Two snip blades turn on this bolt through 26°, thousands of times a day, in sap and a little oil. The user must be able to take up wear with a single spanner, and cutting must never loosen the nut.

Heights run down from the upper blade's outer face, z = 0:

- Upper blade, which turns on the bolt: 0 to -2.35, round 7 mm hole.
- Lower blade, which must not: -2.65 to -5, 7 mm hole with two flats 5.1 mm apart.
- Plain washer, 5.3 mm bore: -5 to -6.
- Wave washer in a 0.65 mm gap. It must press on the lower blade, not on the bolt.
- M5 lock nut: -6.65 to -12.85.

The blades load the bolt sideways with up to 650 N; the wave washer pulls on it with 50 to 60 N. 200,000 a year.

Wear on the journal and a nut that stays put are the two problems. Case-hardening steel 16MnCr5 suits both. The bolt is cold-headed and thread rolled, then hardened only down to the thread, which stays tough, and zinc plated.

Under the head is a round journal, 6.9 mm in diameter and 2.3 mm long, with 0.1 mm of play for the upper blade. At 650 N it bears at about 41 MPa. Below it two flats, 5 mm apart, lock into the lower blade. Bolt, nut and lower blade then move as one, and the head needs no slot or hexagon.

The shank stops at -4.5, half a millimetre short of the lower blade's outer face, so the washers press on the blade. The M5 thread runs on to -14, past the whole nut.

The head is 9.5 mm across and 2 mm high, with a conical rim.

The model, in FreeCAD:

```python
"""Pivot bolt."""

import FreeCAD as App
import Part
from FreeCAD import Vector

PIVOT_HOLE, PIVOT_SLOT, PIVOT_PLAY = 7, 5.1, 0.1
SHANK_D, SHANK_FLATS, JOURNAL_L, SHANK_L, LEAD_IN = PIVOT_HOLE - PIVOT_PLAY, PIVOT_SLOT - PIVOT_PLAY, 2.3, 4.5, 0.3
HEAD_D, HEAD_TOP_D, HEAD_H, HEAD_RIM = 9.5, 6.5, 2, 0.6
THREAD_D = 5
BOLT_L = 14

shank, thread = SHANK_D / 2, THREAD_D / 2
profile = [(0, -BOLT_L), (thread, -BOLT_L), (thread, -SHANK_L), (shank - LEAD_IN, -SHANK_L), (shank, LEAD_IN - SHANK_L), (shank, 0),
           (HEAD_D / 2, 0), (HEAD_D / 2, HEAD_RIM), (HEAD_TOP_D / 2, HEAD_H), (0, HEAD_H)]
outline = Part.makePolygon([Vector(x, 0, z) for x, z in profile + profile[:1]])
bolt = Part.Face(outline).revolve(Vector(0, 0, 0), Vector(0, 0, 1), 360)
flats = [  # the flats
    Part.makeBox(HEAD_D, HEAD_D, SHANK_L - JOURNAL_L, Vector(-HEAD_D / 2, y, -SHANK_L))
    for y in (SHANK_FLATS / 2, -SHANK_FLATS / 2 - HEAD_D)
]

result = bolt.cut(flats)
Part.show(result)
```
